Our drone's spray boom comes in two halves that the pilot pulls out sideways for transport. Two hangers, 114 mm apart, hold each half. Please design the hanger.

The boom is a carbon tube, 16 mm outside; take its axis as datum. Above it is a flat strip whose underside is 11 mm over the axis. Two M3 screws come down through the strip, 13 mm either side of the axis, and reach 6.5 mm below its underside. Below the boom there is free room for fingers, down to a hose that runs along it with its top 26 mm under the axis.

The tube must slide in easily, guided by a coned end, and then be held firmly without tools and without being crushed. The worst load is about 100 N downward, when a hard landing jolts the boom. Spray drips on it constantly. Four a drone makes 400 a year.

A plain ring would let the boom rattle, and a screw pressing on the tube would dent the carbon. So the hanger is a slit collar that closes evenly around it.

The bore is 16.1 mm, so the tube slides freely. Both rims have a 1.2 mm chamfer to lead the coned end in. The collar's wall is about 2.5 mm thick, and a 1.8 mm slit runs down through an ear below. An M3 thumb screw crosses the ear 13.5 mm under the axis, with a clearance hole in one half and a thread in the other, so no loose nut can be lost in the field.

On top is a flange, 34 mm wide and 7 mm thick, tapped M3 at both screws. That gives each 6.5 mm of thread.

The outline is one flat profile, 8 mm thick, which mills easily from 6061-T6; the slit is a separate cut. It is then anodised against the spray.

The model, in CadQuery:

```python
"""Boom hanger. A slit collar for the boom's tube, which lies along z."""

import math
import cadquery as cq

CLEAR = {3: 3.4, 4: 4.5, 5: 5.5}  # clearance holes
CLAMP_L = 34
CLAMP_W = 8
CLAMP_SCREW = 13
HANGER_DROP = 11
HANGER_D = 21
HANGER_FLANGE = 7
HANGER_EAR, HANGER_EAR_W, HANGER_SCREW_Z, HANGER_FILLET, SLIT_W = 18, 12, -13.5, 1.7, 1.8
HANGER_BORE, HANGER_LEAD_IN = 16.1, 1.2


def hollow_corner(edge):
    """Whether the upright edge is one at which the flange or the ear meets the collar."""
    c = edge.Center()
    return abs(math.hypot(c.x, c.y) - HANGER_D / 2) < 0.01 and abs(c.y) > 1


def hanger_body():
    flange = cq.Workplane("XY", origin=(0, HANGER_DROP - HANGER_FLANGE / 2, 0)).box(CLAMP_L, HANGER_FLANGE, CLAMP_W)
    ear = cq.Workplane("XY", origin=(0, -HANGER_EAR / 2, 0)).box(HANGER_EAR_W, HANGER_EAR, CLAMP_W)
    return (
        cq.Workplane("XY")
        .cylinder(CLAMP_W, HANGER_D / 2)
        .union(flange)
        .union(ear)
        .edges("|Z")
        .filter(hollow_corner)
        .fillet(HANGER_FILLET)
    )


hanger = (
    hanger_body()
    .cut(cq.Workplane("XY").cylinder(CLAMP_W, HANGER_BORE / 2))
    .edges("%CIRCLE")
    .filter(lambda edge: abs(edge.radius() - HANGER_BORE / 2) < 0.01)
    .chamfer(HANGER_LEAD_IN)
)

slit = cq.Workplane("XY", origin=(0, -HANGER_EAR, 0)).box(SLIT_W, 2 * HANGER_EAR, CLAMP_W)
clamp_screws = (
    cq.Workplane("XZ")
    .pushPoints([(-CLAMP_SCREW, 0), (CLAMP_SCREW, 0)])
    .circle(3 / 2)
    .extrude(3 * HANGER_DROP / 2, both=True)
)
ear_plane = cq.Workplane("YZ", origin=(0, HANGER_SCREW_Z, 0))
ear_clearance = ear_plane.circle(CLEAR[3] / 2).extrude(HANGER_EAR_W)
ear_thread = cq.Workplane("YZ", origin=(0, HANGER_SCREW_Z, 0)).circle(3 / 2).extrude(-HANGER_EAR_W)

result = hanger.cut(slit).cut(clamp_screws).cut(ear_clearance).cut(ear_thread)
```
